The front panel of a laboratory shaker needs one skin that seals it against spills and 70% ethanol, shows the display and passes a finger's push to five switches. It lies in a recess 214 mm wide and 60.5 mm high, open at the top, with lower corners of radius 6; from the middle of the top edge (x right, y up), switch buttons stand at (-88, -29), (25, -29), (50, -29), (86, -21) and (86, -43), each in a well 20 mm across and 0.4 mm deep, rising 0.3 mm above the panel's face and moving 0.25 mm. A clear pane, 87.5 x 23.5 mm, lies flush with that face at (-33.5, -29), before a display with a visible area of 84 x 18.5 mm, and 2,000 panels are built a year.

A single self-adhesive film closes every hole in the panel but the display's, which the pane fills, and has no joints between keys. Polyester bears ethanol and repeated bending. It is 0.254 mm thick, embossed warm over a tool and then cut to shape with a steel-rule die.

Each key is a raised disc, 13 mm across and 0.4 mm high, hollow behind. The button's top stands 0.3 mm above the panel, so 0.1 mm of play remains and the film doesn't hold the switch down. The well is wider than the key and leaves a ring of 3.5 mm in which the film isn't bonded and can bend. The raised edge also lets a finger find the key.

The window is cut out at 84 x 18.5 mm. Round it the film overlaps the pane by 1.75 mm at the ends and 2.5 mm above and below, and its adhesive seals that edge.

At 213 x 59.7 mm the film leaves 0.5 mm at the recess's sides and foot. Its lower corners have a radius of 5.5 mm to follow the recess; the upper ones are square.

CAD program (build123d, mm):

```python
"""Overlay. Self-adhesive film with five embossed keys."""

from build123d import *

PANEL_W = 214
PANEL_H = 60.5
PANEL_R = 6
KEYS = {"start": (-88, -29), "set": (25, -29), "off": (50, -29), "up": (86, -21), "down": (86, -43)}
KEY_D, KEY_H, FILM = 13, 0.4, 0.254  # 10 mil polyester
DISPLAY = (-33.5, -29)
VIEW = (84, 18.5)
OVERLAY = (PANEL_W - 1, PANEL_H - 0.8)
OVERLAY_TOP = -0.3
OVERLAY_R = PANEL_R - 0.5
VIEW_R = 1
UP = (Align.CENTER, Align.CENTER, Align.MIN)


def key_domes():
    with BuildPart() as domes:
        with Locations(*KEYS.values()):
            Cone(KEY_D / 2, KEY_D / 2 - KEY_H, KEY_H, align=UP)
    return domes.part


with BuildPart() as overlay:
    with BuildSketch() as flat:
        with Locations((0, OVERLAY_TOP)):
            Rectangle(*OVERLAY, align=(Align.CENTER, Align.MAX))
        fillet(flat.vertices().group_by(Axis.Y)[0], OVERLAY_R)
        with Locations(DISPLAY):
            RectangleRounded(*VIEW, VIEW_R, mode=Mode.SUBTRACT)
    extrude(amount=FILM)
    add(Pos(0, 0, FILM) * key_domes())
    add(key_domes(), mode=Mode.SUBTRACT)

result = overlay.part
```
